A thermal fuse protects a waffle stick maker only if it stays pressed on the hot plate. This part holds it there: one in each appliance, 100,000 a year. The fuse lies in a soft insulating sleeve 6.2 mm across, on a flat seat. Beside it stands a boss for an M3 screw, 12 mm from the fuse's axis, whose face is 5.7 mm above the seat. On the far side of the fuse, another boss leaves 8.7 mm from the axis. The round back of a waffle hollow rises beside the screw: level with the boss's face it is a circle of 17.23 mm radius, whose centre lies 11.75 mm beyond the screw, seen from the fuse, and 19 mm to one side. The seat normally runs at up to 190 °C, and the fuse opens at 216 °C. It must not roll or creep away, whether the appliance is carried, shut or opened.

At 216 °C a plastic clip would relax, so I use galvanised steel DX51D, 0.8 mm thick and 8 mm wide, stamped in a progressive die.

A flat strip is enough to press the fuse. Screwed to the boss, its underside is 5.7 mm from the seat, so the 6.2 mm sleeve is squeezed by 0.5 mm and stays in contact.

The strip is held at one end only. It lifts a little towards its free end, and the wedge this forms pushes the fuse away from the screw. I therefore bend the free end down as a leg on the far side of the fuse. Its inner face is 3.2 mm from the fuse's axis, 0.1 mm clear of the sleeve. The leg stops 1.4 mm short of the seat, so it never holds the strip off the fuse.

The bend has an inner radius of one thickness. The 3.4 mm screw hole lies well away from it.

The screw end is rounded to a 4 mm radius about the hole, which leaves 1.1 mm of clearance to the hollow's round back. A square corner there would be only 16.88 mm from the centre of that back, so it would run 0.35 mm into the casting and keep the strip from lying flat on the boss.

The part in CadQuery (millimetres):

```python
"""Fuse clamp. A strip that presses the fuse on its seat, with a leg that keeps it there.

Drawn with the leg pointing up: x = 0 is the fuse's axis, z = 0 the boss's face, and the seat lies at z = 5.7.
"""

import cadquery as cq

STAT_PITCH = 24
CLIP_T = 0.8
CLIP_W = 8
CLIP_X = (-2.4, STAT_PITCH / 2)  # from the bend to the screw; the round end lies beyond
CLIP_LEG = 3.5

(x0, x1), t = CLIP_X, CLIP_T
clamp = (
    cq.Workplane("XZ")
    .moveTo(x0, -t)
    .lineTo(x1, -t)
    .lineTo(x1, 0)
    .lineTo(x0, 0)
    .tangentArcPoint((x0 - t, t), relative=False)
    .lineTo(x0 - t, t + CLIP_LEG)
    .lineTo(x0 - 2 * t, t + CLIP_LEG)
    .lineTo(x0 - 2 * t, t)
    .tangentArcPoint((x0, -t), relative=False)
    .close()
    .extrude(CLIP_W / 2, both=True)
)
# The end is round about the screw, so that it clears the back of the hollow.
end = cq.Workplane("XY").moveTo(x1, -CLIP_W / 2).threePointArc((x1 + CLIP_W / 2, 0), (x1, CLIP_W / 2)).close().extrude(-t)
clamp = clamp.union(end)
clamp = clamp.copyWorkplane(cq.Workplane("XY")).center(STAT_PITCH / 2, 0).hole(2 * 1.7)

result = clamp
```
